Inside a small hydraulic jack, a piston of 24.9 mm diameter and 14 mm length, sealed by an O-ring of 2.5 mm cord, travels 130 mm in this part under up to 65 bar. The lower end screws into a base tapped M32 x 1.5 and seals on a copper washer of 30 mm outside and 18 mm bore. The upper end takes a nut of the same thread, whose inner face stands 144 mm above the washer, stops the piston with up to 3,190 N, and has to clamp a separate reservoir shell of 46 mm bore without touching this part's end; the outside stands in oil, and 2,000 are needed a year.

A plain tube with a thread at each end does the job. The bore is 25 mm, reamed for the O-ring, and has no cross hole that could cut the ring; oil comes in from below.

The outside is 32 mm. At the 30 mm nose the wall is 2.5 mm, and 65 bar gives 6.5 x 25/(2 x 2.5) = 33 MPa. The nut's 3,190 N over 216 mm² adds 15 MPa lengthwise. S235 is ample, and the oil keeps it from rusting, so it stays uncoated.

The nose is plain for 3 mm, so that it bears on the copper washer below the end of the thread. The length of 142.5 mm stops 1.5 mm short of the nut's face, which leaves the nut free to clamp the shell.

At the top mouth a cone, 0.6 mm deep and 1.6 mm long, leads the O-ring in. At full stroke the ring still runs below it.

The part is turned from tube in two set-ups.

The model, in OpenSCAD:

```openscad
// Cylinder. Run down on its copper washer in a collet driver, before the shell goes on.

$fn = 96;
eps = 0.01;

STROKE = 130;
FLOOR = 22;
WASHER_T = 1.5;
FOOT_Z = FLOOR + WASHER_T;
NOSE_L = 3;
BORE = 25;
CYL_D = 32;
CYL_NOSE_D = 30;
CHAMFER = 0.9;
LEAD_IN = [0.6, 1.6];  // at the mouth that the piston's seal enters: across, along
PISTON_L = 14;
NUT_Z = FOOT_Z + PISTON_L + STROKE;
NUT_GAP = 1.5;  // the nut clamps the shell, clear of the cylinder's end
CYL_L = NUT_Z - NUT_GAP - FOOT_Z;

// The plain nose bears on the copper washer, below the end of the tapped thread.
module nosed_rod(nose, d, length) {
    step = (d - nose) / 2;
    rotate_extrude()
        polygon([
            [0, 0],
            [nose / 2, 0],
            [nose / 2, NOSE_L],
            [d / 2, NOSE_L + step],
            [d / 2, length - CHAMFER],
            [d / 2 - CHAMFER, length],
            [0, length]
        ]);
}

// Opens the mouth, at height z, of a bore that a seal enters.
module lead_in(d, z) {
    across = LEAD_IN[0];
    along = LEAD_IN[1];
    translate([0, 0, z - along])
        cylinder(h = along + eps, r1 = d / 2, r2 = d / 2 + across * (along + eps) / along);
}

difference() {
    nosed_rod(CYL_NOSE_D, CYL_D, CYL_L);
    translate([0, 0, -eps])
        cylinder(h = CYL_L + 2 * eps, d = BORE);
    lead_in(BORE, CYL_L);
}
```
